Two steel plates, 4 mm thick and 54 mm apart, form a swinging wheel arm on a tracked carrier. This pin ties them together at two places, each with a 9 mm hole in both plates. At one of them it also carries a spring strut: an eye 24 mm wide with a 15 mm bore sits in the middle, turns on the pin by a few degrees and pushes across it with up to 1.5 kN. Loose spacers with a 15.6 mm bore fill the rest of the length. The place is wet and muddy. A year's production takes 320 pins, and the plates must come off with hand tools.

The plates set the length, 54 mm, and the eye sets the diameter: 14.94 mm runs in the 15 mm bore with 0.06 mm of play. Between the plates the pin is a beam. Half the load at each end gives 750 x (27 - 6) = 15,800 N mm in the middle, or 48 MPa, which is little for C45. Steel is there for the rubbing eye as much as for strength.

Each end has an M8 thread 15 mm deep, so a screw through the plate's 9 mm hole clamps the plate against the pin's flat face. Friction then carries the 750 N at each end, and the loose hole does not matter. The drilled cores leave 16.5 mm solid in the middle, where bending is greatest. The pin is faced and tapped on the lathe, ground for the eye and zinc-plated against the wet. Chamfers of 0.5 mm let it enter the bore.

CAD program (FreeCAD, mm):

```python
"""Cheek pin."""

import FreeCAD as App
import Part
from FreeCAD import Vector

PITCH = {2.5: 0.45, 3: 0.5, 4: 0.7, 5: 0.8, 6: 1, 8: 1.25, 10: 1.5}
CHEEK_GAP = 54
PIN_D = 15
Z = Vector(0, 0, 1)


def drilled(shape, places, d, depth):
    for point, z in places:
        shape = shape.cut(Part.makeCylinder(d / 2, depth, point, z * -1))
    return shape


def tapped(shape, places, m, depth):
    """Blind tapped holes; the core hole runs three pitches deeper."""
    shape = drilled(shape, places, m, depth)
    return drilled(shape, places, m - PITCH[m], depth + 3 * PITCH[m])


length = CHEEK_GAP

r, end = PIN_D / 2 - 0.03, length / 2
pin = Part.makeCylinder(r, length, Vector(0, 0, -end))
pin = pin.makeChamfer(0.5, [e for e in pin.Edges if abs(e.CenterOfMass.z) > end - 0.01])
pin = tapped(pin, [(Z * (s * end), Z * s) for s in (-1, 1)], 8, 15)

result = pin
Part.show(result)
```
